A steel vacuum lid is laid on a quartz crucible and must seal on its rough rim. Datum: centre of the seal's back, which lies against the lid.

- Lid: flat steel, 742 to 850 mm in diameter, with a groove 3 mm wide and 5 mm deep on a 756 mm mean diameter to hold the inner edge.
- Outer edge: clamped from 820 mm outward in a 5.5 mm gap, with sixteen 7 mm spacers on an 835 mm circle. Spacers should stay put during fitting.
- Rim: 776 mm bore, 804 to 814 mm outside, up to 8 mm off centre, 1 mm out of flat.
- First seal under the lid's 380 N; later up to 47 kN at full vacuum.
- No part may reach 17.5 mm below the datum, where the lid's stand meets the floor.
- Safe on quartz, wiped with isopropanol, 15 to 80 °C.
- 40 a year, plus spares.

A plain thick ring would need kilonewtons to follow a 1 mm wave, and only 380 N is there. So a lip makes the first contact: 2.5 mm thick, 22 mm long, hanging 3.8 mm at 10 degrees from a 768 mm root. With the smallest rim fully to one side it still hangs 1.8 mm at the rim's outer edge. A 0.5 mm root radius would fill the narrow gap out to 778 mm and make the seal solid and 8.9 mm thick there, so the lip would give only 0.8 mm, less than the 1 mm wave. The root radius is therefore 0.2 mm. It fills the gap only to 772 mm, where the seal is 8.4 mm thick, and the lip gives 1.4 mm. The gap closes under load, so the small radius isn't pulled open. The lip points outward, so outside air presses it on the quartz. Laid flat on the 5.5 mm sheet it makes 8 mm, like the solid inner part, and then carries the full load.

On the back, a 3.8 mm rib is squeezed 21 percent in the groove. It holds the inner edge and seals. While the lid is cool, a 1 mm bead at 823 mm adds a second line inside the spacers. The 6.6 mm holes grip the 7 mm spacers.

Soft silicone suits quartz and 80 °C. For 40 a year it is vacuum cast; two half rings in the mould form the gap behind the lip, which keeps flash off the sealing face.

The part in CadQuery (millimetres):

```python
"""Seal ring. As cast, with rib, bead and lip free. The origin is the middle of its back."""

from math import cos, radians, sin, tan
import cadquery as cq

RIM_D = 850
GROOVE_D = 756
SCREW_CIRCLE, SCREW_COUNT = 835, 16
SEAL_EDGE_T = 5.5
SEAL_BORE, SEAL_T = 745, 8  # as thick with its lip laid flat
LIP_D, LIP_L, LIP_ANGLE = 768, 22, 10  # hangs 3.8 to find a wavy rim; points outward, so the air presses it on
SEAL_R = 0.2  # at the lip's root; a larger one fills the narrow gap and takes the lip's travel
RIB_W, RIB_H, RIB_LEAD = 3.8, 3.5, 1  # squeezed 21% in its groove: centres the seal, holds its inner edge and seals its back
BEAD_D, BEAD_W, BEAD_H, BEAD_FLANK = 823, 1.5, 1, 60
SEAL_HOLE = 6.6  # keeps its spacer while the seal is fitted
LIP_TIP, LIP_DROP = LIP_D / 2 + LIP_L * cos(radians(LIP_ANGLE)), LIP_L * sin(radians(LIP_ANGLE))

# The root's arc touches the lip and the 5.5 sheet this far from their corner
ROOT_L = SEAL_R / tan(radians(LIP_ANGLE / 2))
ROOT_X, ROOT_Z = LIP_D / 2 + ROOT_L, -SEAL_EDGE_T - SEAL_R  # the arc's centre

body = (
    cq.Workplane("XZ")
    .moveTo(SEAL_BORE / 2, 0)
    .lineTo(SEAL_BORE / 2, -SEAL_T)
    .lineTo(LIP_D / 2, -SEAL_T)
    .lineTo(LIP_TIP, -SEAL_T - LIP_DROP)
    .lineTo(LIP_TIP, -SEAL_EDGE_T - LIP_DROP)
    .lineTo(LIP_D / 2 + ROOT_L * cos(radians(LIP_ANGLE)), -SEAL_EDGE_T - ROOT_L * sin(radians(LIP_ANGLE)))
    .threePointArc(
        (ROOT_X - SEAL_R * cos(radians(LIP_ANGLE / 2)), ROOT_Z + SEAL_R * sin(radians(LIP_ANGLE / 2))),
        (ROOT_X, -SEAL_EDGE_T),
    )
    .lineTo(RIM_D / 2, -SEAL_EDGE_T)
    .lineTo(RIM_D / 2, 0)
    .close()
    .revolve(360, (0, 0, 0), (0, 1, 0))
)

rib = (
    cq.Workplane("XZ", origin=(0, 0, 0))
    .polyline([
        (GROOVE_D / 2 - RIB_W / 2, 0),
        (GROOVE_D / 2 + RIB_W / 2, 0),
        (GROOVE_D / 2 + RIB_W / 2, RIB_H - RIB_LEAD),
        (GROOVE_D / 2 + RIB_W / 2 - RIB_LEAD, RIB_H),
        (GROOVE_D / 2 - RIB_W / 2 + RIB_LEAD, RIB_H),
        (GROOVE_D / 2 - RIB_W / 2, RIB_H - RIB_LEAD),
    ])
    .close()
    .revolve(360, (0, 0, 0), (0, 1, 0))
)

BEAD_TOP = BEAD_W - 2 * BEAD_H / tan(radians(BEAD_FLANK))
bead = (
    cq.Workplane("XZ")
    .polyline([
        (BEAD_D / 2 - BEAD_W / 2, 0),
        (BEAD_D / 2 + BEAD_W / 2, 0),
        (BEAD_D / 2 + BEAD_TOP / 2, BEAD_H),
        (BEAD_D / 2 - BEAD_TOP / 2, BEAD_H),
    ])
    .close()
    .revolve(360, (0, 0, 0), (0, 1, 0))
)

holes = (
    cq.Workplane("XY")
    .polarArray(SCREW_CIRCLE / 2, 0, 360, SCREW_COUNT)
    .circle(SEAL_HOLE / 2)
    .extrude(-SEAL_T)
)

result = body.union(rib).union(bead).cut(holes)
```
